Charging goes through two brass bars at the robot's front, and they need an insulating carrier. 100 a year.

Heights are from the ground. Each bar is 86 x 22 x 12 mm with round ends. They lie level on the centre line at 102 and 139, flush with the front cover's face. Each has two M5 threads in its back, 28 either side of the middle, which also take the cable lugs at 48 V and 40 A. The cover has a window 217 x 87, centred at 118, and must not carry load. The dock pushes each bar inward with 50 N and may arrive a little off line. The steel floor plate's top is at 34.8. There are 69 mm from the cover's face back to the next equipment. Floors are mopped.

Insulator, recess and bracket can be one piece if it is printed. At 100 a year I sinter it in PA12; a mould for this shape wouldn't pay.

The front is 216 x 86, so it fills the window with 0.5 mm all round and doesn't touch the cover. The recess is 12 deep, the bars' thickness, and narrows from 213 x 83 to 150 x 68. That leaves at least 32 mm beside the bars' ends, so a dock that arrives off line misses the block, and the sloping lower side lets mop water run out. The bars stay 15 mm apart.

The push goes down two 6 mm ribs to a foot 10 thick on the floor plate. Two M4 screws hold the foot. 100 N at 86 mm above the plate, with 26 mm from the screws to the foot's inner edge, pulls each screw with about 165 N.

The wall behind the bars is 8 thick. Its holes are 8.4, to take brass sleeves, so the lugs clamp on metal and don't loosen as nylon creeps.

The model, in CadQuery:

```python
"""Charge block. The recessed insulator of the charging contacts; it stands on the floor plate and takes the dock's push.

The origin lies on the ground under the robot's middle; the front cover's face is at y = -600, and +y leads into the robot.
"""

import cadquery as cq

PLATE = 4.76
CLEAR = {3: 3.4, 4: 4.5, 5: 5.5, 6: 6.6, 8: 9, 10: 11, 12: 13.5}
BODY_Y = 600
RECESS_Z, RECESS_W, RECESS_H, RECESS_DEEP, RECESS_FLOOR = 118, 216, 86, 12, (150, 68)
CONTACT_ZS = (102, 139)
CONTACT_SCREW = 28
BLOCK_WALL = 8
BLOCK_FOOT = 10
BLOCK_TOE = -534
CONTACT_SLEEVE_D = 8
BLOCK_SCREWS = [(-50, -560), (50, -560)]
FLOOR_Z = 30
FLOOR_TOP = FLOOR_Z + PLATE
SIDES = (1, -1)


def funnel(rim, bottom, start, end):
    """A loft from the rim to the bottom, between two depths behind the end face."""
    return (
        cq.Workplane("XZ", origin=(0, -BODY_Y + start, RECESS_Z))
        .rect(*rim)
        .workplane(offset=start - end)
        .center(0, 2)
        .rect(*bottom)
        .loft()
    )


lip, back = 4, RECESS_DEEP + BLOCK_WALL
block = (
    cq.Workplane("XZ", origin=(0, -BODY_Y, RECESS_Z))
    .rect(RECESS_W, RECESS_H)
    .extrude(-lip)
    .edges("|Y")
    .fillet(1)
    .union(funnel((RECESS_W - 2, RECESS_H - 2), (RECESS_FLOOR[0] + 14, RECESS_FLOOR[1] + 8), lip, back))
    .cut(funnel((RECESS_W - 3, RECESS_H - 3), RECESS_FLOOR, 0, RECESS_DEEP))
)

heel, toe = -BODY_Y + back - 4, BLOCK_TOE
rib_x, rib = 68, [(heel, FLOOR_TOP), (toe, FLOOR_TOP), (toe, FLOOR_TOP + 12), (heel + 8, CONTACT_ZS[1] + 10), (heel, CONTACT_ZS[1] + 10)]
for s in SIDES:
    block = block.union(
        cq.Workplane("YZ", origin=(s * rib_x, 0, 0)).polyline(rib).close().extrude(3, both=True)
    )
block = block.union(
    cq.Workplane("XY", origin=(0, (heel + toe) / 2, FLOOR_TOP))
    .box(2 * rib_x, toe - heel, BLOCK_FOOT, centered=(True, True, False))
)

block = block.cut(
    cq.Workplane("XY", origin=(0, 0, FLOOR_TOP))
    .pushPoints(BLOCK_SCREWS)
    .circle(CLEAR[4] / 2)
    .extrude(BLOCK_FOOT)
)
block = block.cut(
    cq.Workplane("XZ", origin=(0, -BODY_Y, 0))
    .pushPoints([(s * CONTACT_SCREW, z) for s in SIDES for z in CONTACT_ZS])
    .circle((CONTACT_SLEEVE_D + 0.4) / 2)
    .extrude(-back)
)

result = block
```
